Vacuum pumps travel and wait in stores with their inlet open to dust. A cap is wanted for the inlet flange, 3,000 a year.

- The flange is a KF25: rim 40 mm in diameter and 3 mm thick, its back sloping at 15° to a 28 mm neck.
- A 43 mm collar begins 10 mm below the flange's top face; the cap must stay above it.
- It goes on and comes off by hand, without tools, and stays on when the pump is tipped or shaken.
- It must not scratch the sealing face.
- It is taken off before the pump runs, so it carries no vacuum.

The cap has to stretch over a hard rim and let go again, so it is moulded in soft LDPE. The top is 1.2 mm thick and the skirt about 1.4 mm.

The skirt is bored 40.2 mm, 0.1 mm clear of the rim all round. Below the rim a bead narrows to 39.4 mm. It must stretch 0.6 mm to pass, about 1.5%, which a thumb can manage. To strip off its core, 40.2 mm across behind the bead, the moulding must stretch 0.8 mm, about 2%, which soft LDPE also allows. The mouth widens to 40.6 mm to lead the cap on.

The skirt reaches 4.8 mm down, which leaves 5.2 mm above the collar for a fingernail under its edge. The top edge is rounded.

The part in OpenSCAD (millimetres):

```openscad
// Inlet cap.

$fn = 192;

CAP_WALL = 1.2;
KF_D = 40;
KF_RIM = 3;

r = KF_D / 2;
height = 6;
r_bottom = r + 1.6;
r_top = r + 1.4;
rounding = 0.8;
eps = 0.01;

// half section of the tapered cap, its top edge rounded
module cap_profile() {
    lean = atan((r_bottom - r_top) / height);
    arc_x = r_top + rounding * tan(lean) - rounding / cos(lean);
    arc_z = CAP_WALL - rounding;
    steps = 16;
    polygon(concat(
        [[0, CAP_WALL - height], [r_bottom, CAP_WALL - height]],
        [for (i = [0:steps])
            let (a = lean + (90 - lean) * i / steps)
            [arc_x + rounding * cos(a), arc_z + rounding * sin(a)]],
        [[0, CAP_WALL]]
    ));
}

// a bead snaps under the flange's rim
module flange_profile() {
    polygon([
        [-eps, 0],
        [-eps, -5],
        [r + 0.4, -5],
        [r - 0.3, -KF_RIM - 0.5],
        [r + 0.1, 0.1 - KF_RIM],
        [r + 0.1, 0]
    ]);
}

rotate_extrude()
    difference() {
        cap_profile();
        flange_profile();
    }
```
